Inside a moulded UK plug, 10 A must pass continuously from the live pin to one end of a 13 A cartridge fuse, which the user can push in and pull out through the pin face. Take as datum the point on that face midway between the live and neutral pins, with x toward live and y toward earth: the fuse lies along x at y = 10.1 mm, 6.35 mm deep, and its 6.3 mm metal end covers x = 5.2 to 10.7 mm. The live pin ends 9.5 mm deep, in a 2.2 mm stub at x = 13, y = 0, and at the same depth the fuse well's end wall, x = 11.5 to 13.1 mm, offers a seat beneath a cover that is welded on later; 30,000 plugs are built a year.

One strip can be both spring and conductor, which saves a joint in the live path. Phosphor bronze keeps its spring force when warm, and 30,000 a year suits a progressive die. The clip is tinned for a steady contact.

The strip is 0.46 mm thick and 4.5 mm wide, so it stays on the fuse's 5.5 mm end. Its two legs lean inward to a throat of about 5.5 mm, then flare to 7 mm, wide enough to guide the 6.3 mm fuse in. Once seated, the legs press just below the fuse's middle and hold it up against the clip's back.

A flat tag, 19.5 x 6 mm, runs from the clip along the well's end wall to the pin. The wall and the cover grip it, so pushing the fuse doesn't work the rivet loose. A 2.3 mm hole takes the pin's stub, which is riveted over. The neck to the spring is 3.8 mm wide: 10 / (3.8 x 0.46) = 5.7 A/mm2, over less than 1 mm.

CAD program (CadQuery, mm):

```python
"""Live clip.

The origin is the middle of the clip's back, on the side that the fuse touches: x = 7.5, y = 10.1 and 9.5 mm deep from the brief's datum.
Here x runs away from the earth pin (the brief's -y), y toward live (the brief's x), and z deeper into the plug.
"""

import math

import cadquery as cq

PIN_PITCH = 22.2
RIVET = (2.2, 1.9, 3.4, 0.6)
FUSE_X = -2
FUSE_Y = 10.1
CLIP, CLIP_T, CLIP_W, CLIP_X, CLIP_NECK = (1.9, -100, 3, 40, 1), 0.46, 4.5, 9.5, 3.8
CLIPS = {"live": (FUSE_X + CLIP_X, [(-6, 3, 13.5, 9)]), "load": (FUSE_X - CLIP_X, [(-6, 3, 4.5, 11), (0, 6.6, 10, 11)])}  # x, the corners of its tags
RIVET_HOLE = FUSE_Y, PIN_PITCH / 2 + RIVET[1] - CLIPS["live"][0]


def bend_radius(t):
    return max(t, 1.4)


def folded(legs, t):
    """Half the section of a strip that is folded alike to both sides: flat, angle, flat, ... from the middle, underside at 0."""
    x, z, heading = legs[0], t / 2, 0
    stations = [(0, z, 0), (x, z, 0)]  # along the middle of the strip: each flat's ends and each bend's midpoint
    for angle, length in zip(legs[1::2], legs[2::2]):
        r = math.copysign(bend_radius(t) + t / 2, angle)
        cx, cz = x - r * math.sin(heading), z + r * math.cos(heading)
        for turn in (angle / 2, angle):
            h = heading + math.radians(turn)
            x, z = cx + r * math.sin(h), cz - r * math.cos(h)
            stations.append((x, z, h))
        heading = h
        x, z = x + length * math.cos(h), z + length * math.sin(h)
        stations.append((x, z, h))

    upper = [(x - t / 2 * math.sin(h), z + t / 2 * math.cos(h)) for x, z, h in stations]
    lower = [(x + t / 2 * math.sin(h), z - t / 2 * math.cos(h)) for x, z, h in reversed(stations)]
    section = cq.Workplane("XZ").moveTo(*upper[0]).lineTo(*upper[1])
    for i in range(2, len(upper), 3):
        section = section.threePointArc(upper[i], upper[i + 1]).lineTo(*upper[i + 2])
    section = section.lineTo(*lower[0]).lineTo(*lower[1])
    for i in range(2, len(lower), 3):
        section = section.threePointArc(lower[i], lower[i + 1]).lineTo(*lower[i + 2])
    return section.close()


def clip(kind):
    """A fuse clip with its axis along y"""
    piece = folded(CLIP, CLIP_T).extrude(CLIP_W / 2, both=True).mirror("YZ", union=True)
    piece = piece.union(cq.Workplane("XY").center(0, CLIP_W / 2).rect(CLIP_NECK, CLIP_W).extrude(CLIP_T))
    # flat tags, which are pushed into notches of the fuse well's walls and fill them
    for x0, y0, x1, y1 in CLIPS[kind][1]:
        tag = cq.Workplane("XY").center((x0 + x1) / 2, (y0 + y1) / 2).rect(x1 - x0, y1 - y0).extrude(CLIP_T)
        piece = piece.union(tag)
    return piece


result = clip("live").cut(cq.Workplane("XY").center(*RIVET_HOLE).circle((RIVET[0] + 0.1) / 2).extrude(CLIP_T))
```
